Inside a steering shaft's steel tube, something must shut the grease in behind the sliding spline and stop the shaft when it is pushed home with up to 500 N. Take the spline's end as datum. The teeth there leave an 18.9 mm opening; away from them the tube has a plain 21.5 mm bore, 83 mm long and open at its far end, with a groove 22.6 mm across from 7.3 to 10.3 mm. The shaft's nose reaches the datum and bears there on a 6 mm disc at its centre, from which it falls back 0.1 mm to its edge, 18.2 mm across. Air has to escape as the shaft slides. The tube is 200,000 a year, and the piece goes in by a push from the open end.

A moulded acetal cup closes the bore and needs no fastener.

- Its floor is 1.6 mm thick and lies at the spline's end, where the teeth keep it from going further. Once it has dished by about 0.1 mm, the nose's edge bears at the wall.
- The rim is 10 mm long, so the cup cannot tip, and ends in a barb 22.3 mm across. The barb is squeezed by under 4% on its way through the 21.5 mm bore, then springs into the groove with 0.3 mm of end play.
- The barb's square back takes the shaft's push. 500 N on a ring from 21.5 to 22.3 mm is about 18 MPa, which acetal carries.
- The wall is 1.5 to 1.9 mm, close to the floor's thickness, and the inside widens toward the opening to release the core.
- A 1.5 mm vent lets the air through. It sits 5.3 mm off centre, outside the disc where the nose first bears.

The model, in CadQuery:

```python
"""Bore plug. A cup whose floor, at x = 0, stops the shaft. Its barbed rim snaps into the tube, and the slide breathes through its vent."""

import cadquery as cq

TUBE_BORE = 21.5
PLUG_L, PLUG_WALL, BARB_D, BARB_L, VENT_D = 10, 1.6, 22.3, 2.5, 1.5

r, barb = TUBE_BORE / 2 - 0.1, BARB_D / 2
plug = (
    cq.Workplane("XY")
    .polyline([(-PLUG_L, barb), (0.5 - PLUG_L, barb), (BARB_L - PLUG_L, r), (-0.5, r - 0.1), (0, r - 0.4), (0, 0), (-PLUG_WALL, 0),
               (-PLUG_WALL, r - PLUG_WALL - 0.1), (-PLUG_L, r - PLUG_WALL + 0.2)])
    .close()
    .revolve(360, (0, 0, 0), (1, 0, 0))
)
# the corner between the floor and the wall, inside the cup
plug = (
    plug.edges("%CIRCLE")
    .edges(cq.selectors.BoxSelector((-PLUG_WALL - 0.1, -1, -1), (-PLUG_WALL + 0.1, 1, 1)))
    .fillet(0.8)
)
vent = cq.Workplane("YZ").center(r / 2, 0).circle(VENT_D / 2).extrude(-PLUG_L)

result = plug.cut(vent)
```
